- Outer cover and handle of a grill's hot lid; the hand must stay clear of the plate.
- Datum: rear edge of the plate x 0, centreline y 0, shell rim z 0 (mm).
- Plate below: 284 wide, front at x 248, edge top at z −0.8, normally up to about 220 °C.
- Four insulators hold the shell down: 10 mm cups, 13.5 mm flanges, 14 mm caps over the screws, shoulders at z 15.8 for (26, ±70) and z 17.7 for (222, ±70).
- Thermostat and wires reach about z 17 inside.
- Two indicator lenses at (44, ±14): 7.4 mm stems, 10 mm heads, snaps 8.2 mm below the heads.
- The lid opens 96° about x 9, z −29.5, on pins that can rise 20 mm in the base. It must then stop on the base's buffers, which meet it near (−2, ±52, −6) with 200 N each.
- Stored on its rear edge, the grill also rests on the base's heel, level with x −15.
- Flame-retardant; 300,000 a year.

The cover is close to a hot plate and also has to be a handle and a stop, so I mould it in V0 PPS with 40% glass, 2.2 mm thick. Small pips set it 0.8 mm off the plate's edge; otherwise only the insulators' flanges hold it. The pips touch the plate, though, and at 220 °C PBT would be only about 5 °C below its melting point, so they would soften and let the rim down. PPS melts at about 280 °C, 60 °C above the plate; it needs a mould at about 140 °C.

A 9.5 mm band, a bevel and a shallow dome to z 23.5 cover the thermostat and wires. The front runs on to x 289, which gives the hand 41 mm beyond the plate. A wall across the inside at x 234 separates the wiring from this handle. It stands behind the plate's front, though, and alone would leave fingertips in the open handle free to touch metal at up to 220 °C. So a guard crosses the handle at x 254 to 256, from the roof down to z −20.5 between the side lugs, about 2 mm thick at the roof and 1.2 mm at its tip; that leaves 6 mm of air to the plate and, at the middle, about 31 mm for the fingers. Its ends stop 2 to 3 mm short of the lugs, which gives it room to grow as it heats but lets no finger through. So close to the plate the guard gets hot too, and its finger side is still to be measured at full heat before the mould is cut: above about 85 °C, too hot for a plastic grip, it needs a bright metal shield toward the plate, a second wall with air between, or both.

Two fins, 3 mm thick, stand at y ±52. Their toes reach down to z −6 and meet the buffers end-on, so the 200 N compresses them. Their backs reach x −14.3, almost level with the base's heel, and the stored grill rests on both.

The lenses snap into cored seats. Parting at the rim, and up the backs of the fins, which lean out as they rise, keeps the join off the visible top.

The part in CadQuery (millimetres):

```python
"""Lid shell."""

from math import radians, tan
import cadquery as cq

WALL = 2.2  # shells
GAP = 0.8  # air between a shell's rim and its plate
CUP_D = 10
CUP_H = 10.5
CUP_FLANGE_T = 1.5
CUP_SEAT = CUP_H - CUP_FLANGE_T
SEAT_D = 18
CAP_D = 14
LID_PIPS = ((51, 2.4), (124, 2.4), (180, 6), (203, 2.4))  # they touch the hot plate, hence PPS
LID_REAR, LID_FRONT, LID_Y, LID_BOW, LID_R = -1.5, 289, 142.5, 11, (20, 30)
BAND_H, BAND_LAND, BAND_DRAFT, BEVEL = 9.5, 1.4, 7, 50
DOME_X, DOME_Z, DOME_R = 143, 23.5, 2000
LUG = [(236, 0), (243.4, 0, 6), (249, -20.5, 1), (261, -20.5, 1), (262, 0, 13), (280, 0), (280, 1), (236, 1)]
FIN, FIN_Y, FIN_T = [(-7.5, 0), (-12.5, 3.3, 2), (-14.8, 16.5, 2.2), (8, 14.5), (8, 0)], 52, 3
FIN_TOE = [(-7.5, 0), (-3.8, -5.8, 0.5), (-1.1, -6.1, 0.5), (-0.9, 0)]  # stops the open lid, at any lift
TOP_RIB_X, TOP_RIB_PITCH, TOP_RIBS, TOP_RIB_H = (115, 265), 28, 7, 0.5
BULKHEAD_X = (234, 235.7)
GUARD_X, GUARD_Y, GUARD_Z = (254, 256), 138, -20.5  # keeps fingertips in the handle off the plate
LID_SCREWS = [(x, y, z) for x, z in ((26, 6.8), (222, 8.7)) for y in (-70, 70)]  # tops of the plate's bosses
LAMP_X = 44
LAMP_Y = 14
LENS_Z = 20.2
LENS_D = 7.4
LENS_SEAT = 8
LENS_HEAD = 10


def outline(corners):
    """A sketch through corners (x, y), or (x, y, radius)."""
    sketch = cq.Sketch().polygon([c[:2] for c in corners + corners[:1]])
    for x, y, radius in (c for c in corners if len(c) == 3):
        sketch = sketch.vertices(cq.selectors.NearestToPointSelector((x, y, 0))).fillet(radius).reset()
    return sketch


def across(corners, y0=-200, y1=200):
    """A side profile (x, z), extruded across the grill."""
    return cq.Workplane("XZ", origin=(0, y0, 0)).placeSketch(outline(corners)).extrude(y0 - y1)


def block(x0, x1, y0, y1, z0, z1, draft, r=0):
    """A block that has its sizes at z0 and narrows toward z1."""
    plan = cq.Sketch().rect(x1 - x0, y1 - y0)
    if r:
        plan = plan.vertices().fillet(r).reset()
    return (
        cq.Workplane("XY", origin=((x0 + x1) / 2, (y0 + y1) / 2, z0))
        .placeSketch(plan)
        .extrude(z1 - z0, taper=draft)
    )


def post(x, y, d, z0, z1, draft):
    """A boss or hole that has its diameter at z0 and narrows toward z1 (widens, if the draft is negative)."""
    h = abs(z1 - z0)
    cone = cq.Solid.makeCone(
        d / 2, d / 2 - h * tan(radians(draft)), h, cq.Vector(x, y, z0), cq.Vector(0, 0, z1 - z0)
    )
    return cq.Workplane(obj=cone)


def seat_hole(flange_room):
    """In a shell, for an insulator that stands on z = 0"""
    return post(0, 0, CUP_D + 0.8, CUP_SEAT, CUP_SEAT - WALL - 0.5, 1).union(
        post(0, 0, CAP_D + 0.2, CUP_SEAT, CUP_SEAT + flange_room, -1.5)
    )


def lid_plan(inset, z):
    rear, front, y = LID_REAR + inset, LID_FRONT - inset, LID_Y - inset
    plan = (
        cq.Sketch()
        .segment((front - LID_BOW, y), (rear, y))
        .segment((rear, -y))
        .segment((front - LID_BOW, -y))
        .arc((front - LID_BOW, -y), (front, 0), (front - LID_BOW, y))
        .assemble()
        .vertices(">X")
        .fillet(LID_R[1] - inset)
        .reset()
        .vertices("<X")
        .fillet(LID_R[0] - inset)
        .reset()
    )
    return cq.Workplane("XY", origin=(0, 0, z)).placeSketch(plan)


def dome(rise):
    return cq.Workplane("XZ", origin=(DOME_X, 0, DOME_Z - DOME_R)).sphere(DOME_R + rise)


def lid_hull(inset=0):
    """Band, bevel and dome; with an inset, the room inside."""
    knee = BAND_H - 0.55 * inset
    hull = (
        lid_plan(inset, 0)
        .extrude(BAND_LAND, taper=0.6)
        .faces(">Z")
        .wires()
        .toPending()
        .extrude(knee - BAND_LAND, taper=BAND_DRAFT)
        .faces(">Z")
        .wires()
        .toPending()
        .extrude(DOME_Z - BAND_H - 0.5, taper=BEVEL)
        .intersect(dome(-inset))
    )
    if not inset:
        hull = hull.faces("%SPHERE").edges().fillet(2.5)
    return hull


def lens_holes():
    return (
        post(LAMP_X, LAMP_Y, LENS_D + 0.35, LENS_Z, LENS_Z - LENS_SEAT, 0.5)
        .union(post(LAMP_X, LAMP_Y, LENS_HEAD + 0.3, LENS_Z, LENS_Z + 2, -5))
        .mirror("XZ", union=True)
    )


def make_lid_shell():
    lugs = (
        lid_plan(0, 0)
        .extrude(-21, taper=1)
        .cut(lid_plan(WALL - 0.4, -21).extrude(21, taper=1.1))
        .intersect(across(LUG))
    )

    shell = lid_hull()
    for side, z in ((FIN, 16), (FIN_TOE, -7)):
        fin = across(side).intersect(block(-30, 20, FIN_Y - FIN_T / 2, FIN_Y + FIN_T / 2, 0, z, 1))
        shell = shell.union(fin.mirror("XZ", union=True))

    rib = block(*TOP_RIB_X, -3, 3, 14, 25, 5, 2.9)
    for k in range(TOP_RIBS):
        y = (k - TOP_RIBS // 2) * TOP_RIB_PITCH
        shell = shell.union(rib.translate((0, y, 0)).intersect(dome(TOP_RIB_H)))

    shell = shell.cut(lid_hull(WALL)).union(lugs)

    for x, length in LID_PIPS:
        pip = block(x - length / 2, x + length / 2, LID_Y - 2.1, LID_Y - 0.3, 0.5, -GAP, 5)
        shell = shell.union(pip.mirror("XZ", union=True))

    # seats of the insulators and lenses, and the wall between the wiring and the handle
    inside = [post(x, y, SEAT_D, z + CUP_SEAT - WALL, 24, -1) for x, y, z in LID_SCREWS]
    inside += [post(LAMP_X, y, LENS_D + 4.4, LENS_Z - LENS_SEAT, 24, -1) for y in (LAMP_Y, -LAMP_Y)]
    guard = block(*GUARD_X, -GUARD_Y, GUARD_Y, 24, GUARD_Z, 0.5)
    inside += [block(*BULKHEAD_X, -150, 150, 24, 0, 0.55), guard]
    room = lid_hull(WALL / 2)
    for s in inside:
        shell = shell.union(s.intersect(room))
    # the guard goes on below the rim
    below = across([(250, 0), (260, 0), (260, -30), (250, -30)])
    shell = shell.union(guard.intersect(below))

    shell = shell.cut(lens_holes())
    for spot in LID_SCREWS:
        shell = shell.cut(seat_hole(4.5).translate(spot))
    return shell


result = make_lid_shell()
```
